A heavy robot base is lowered onto a floor plate of S355 steel and must return to the same place after every removal. Two of its eight M24 bolts pass through round seats 36 mm across; measured from the joint between base and plate, each seat goes 15 mm up into the iron base and 5 mm down into the plate, with 1 mm chamfers at the joint. Design the piece that sits in such a seat, round the bolt, and locates the base. Friction under the bolts carries the working loads, but if they slacken each piece must bear 28 kN sideways. The place is closed and sees some damp, and 800 pieces are needed a year.

The piece has to centre, let the bolt through and never hold the base off its plate. I turn a plain ring from 42CrMo4 bar and grease it against damp.

- Outside: 35.96 mm, so it slides into the 36 mm seats with 0.04 mm of play.
- Bore: 26 mm, which keeps the M24 bolt clear of the ring.
- Length: 19.5 mm in 20 mm of seat. The 0.5 mm left over makes the base rest on its own face.
- Upper edge: a 1.5 mm chamfer guides the base on as it comes down. The lower edge has 1 mm.

The ring's section is 485 mm², so 28 kN gives 58 MPa in shear. In the plate, 3 mm of straight wall remains between the chamfers: 28,000 / (3 × 36) = 259 MPa, below the 345 MPa yield of the 30 mm plate.

The model, in build123d:

```python
"""Locating sleeve."""

import math
from build123d import *

PLAY = 0.04  # comes off a pilot or a running shaft
CLEAR = {3: 3.4, 4: 4.5, 5: 5.5, 6: 6.6, 8: 9, 10: 11, 12: 13.5, 16: 17.5, 20: 22, 24: 26}  # ISO 273


def spot(way, level, at=(0, 0)):
    """A point by its level along an axis and its two other coordinates, in the order x, y, z."""
    u, v = at
    return Vector({"X": (level, u, v), "Y": (u, level, v), "Z": (u, v, level)}[way[-1]])


def sign(way):
    return -1 if way[0] == "-" else 1


def seat(way, level, at=(0, 0), turn=0):
    """The place of something that stands on that level with its own z along way."""
    return Location(Plane(spot(way, level, at), spot(way, 0, (1, 0)), spot(way, sign(way)))) * Rot(0, 0, turn)


def broken(profile):
    """A profile of (diameter, level) with the chamfers that its third numbers give."""
    points = []
    for k, (d, z, *size) in enumerate(profile):
        if not size:
            points.append((d, z))
            continue
        for other in (profile[k - 1], profile[(k + 1) % len(profile)]):
            share = size[0] / math.hypot((other[0] - d) / 2, other[1] - z)
            points.append((d + (other[0] - d) * share, z + (other[1] - z) * share))
    return points


def turned(profile, axis="Z", at=(0, 0), radii=False):
    """A profile of (diameter, level, corner) revolved; corners are chamfers, or radii on castings."""
    with BuildPart() as solid:
        with BuildSketch(Plane.XZ) as half:
            Polygon(*[(p[0] / 2, p[1]) for p in (profile if radii else broken(profile))], align=None)
            for d, z, *size in profile if radii else ():
                if size:
                    fillet(half.vertices().sort_by_distance((d / 2, z, 0))[0], size[0])
        revolve(axis=Axis.Z)
    return seat("+" + axis, 0, at) * solid.part


GUIDE_SLEEVE = (CLEAR[24], 36, 15)  # bore, outside, depth in the base
LOCATING_SLEEVE = [(GUIDE_SLEEVE[0], -5), (GUIDE_SLEEVE[1] - PLAY, -5, 1), (GUIDE_SLEEVE[1] - PLAY, GUIDE_SLEEVE[2] - 0.5, 1.5),
                   (GUIDE_SLEEVE[0], GUIDE_SLEEVE[2] - 0.5)]

with BuildPart() as sleeve:
    add(turned(LOCATING_SLEEVE))

result = sleeve.part
```
